A box girder on our 70 t cart is deep between its wheels and shallow over them. Under each 15 mm web, something must carry the bottom flange's pull up the slope from one depth to the other.

Measure along the girder from its middle and down from its top. The deep part's bottom plate is 20 mm thick, ends at 720 and has its upper face at 480 down. It reaches 27.5 mm past each web's middle on the side away from the wheel. The bearing pad starts at 990, is 48 mm thick and 110 wide, and has its upper face at 180 down. The web's edge runs straight between those two upper corners. The worst wheel load puts a horizontal pull of 140 kN into each web's flange.

A wheel turns alongside, its face 62.5 mm from the web's middle. There are eight places per cart, 480 a year.

Between the two corners the web's edge rises 300 mm over 270, so the flange is 404 mm long at 48°. A 140 kN horizontal pull becomes 140 / cos 48° = 209 kN along the slope.

I use flat bar, 80 × 25 in S235: 209,000 / 2,000 = 105 MPa against a yield of 225, which is what S235 has at this thickness. At 80 wide it leaves 32 mm on each side of the web for the fillet welds and stays 22 mm clear of the wheel.

Both ends are sawn at the same mitre, 28 mm over the thickness, so they stand upright in place and butt flat against the ends of bottom plate and pad. The upright face is 37 mm high, which lies within the pad's 48 and covers the bottom plate's full 20. Away from the wheel the bar stands 12.5 mm past the bottom plate's edge, so 67.5 × 20 mm of plate takes the 140 kN there, at 104 MPa. With equal mitres there's one saw setting and one part for all eight places.

The part in FreeCAD (millimetres):

```python
"""Haunch flange, drawn level: x runs up the slope from the upper corner of the girder's bottom plate (the sole), and the bar lies under y = 0.
Its ends are mitred to butt on the sole and on the pad."""

import math
import FreeCAD as App
import Part
from FreeCAD import Vector

WHEELBASE = 2400
HEAVY = 20
AXLE_Y = WHEELBASE / 2
GIRDER_H = 500
GIRDER_END_H = 180
BELLY_Y, HAUNCH_BAR = 720, (80, 25)  # a flat bar under each web carries the bottom flange on from the sole to the bearing pad
FOOT_L = 420
HAUNCH_TOP, HAUNCH_FOOT = (AXLE_Y - FOOT_L / 2, -GIRDER_END_H), (BELLY_Y, HEAVY - GIRDER_H)
HAUNCH_L = math.dist(HAUNCH_TOP, HAUNCH_FOOT)
HAUNCH_SLOPE = math.degrees(math.asin((HAUNCH_TOP[1] - HAUNCH_FOOT[1]) / HAUNCH_L))

wide, thick = HAUNCH_BAR
mitre = thick * math.tan(math.radians(HAUNCH_SLOPE))
points = [(0, 0), (-mitre, -thick), (HAUNCH_L - mitre, -thick), (HAUNCH_L, 0), (0, 0)]
profile = Part.Face(Part.makePolygon([Vector(x, y, -wide / 2) for x, y in points]))
flange = profile.extrude(Vector(0, 0, wide))

result = flange
Part.show(result)
```
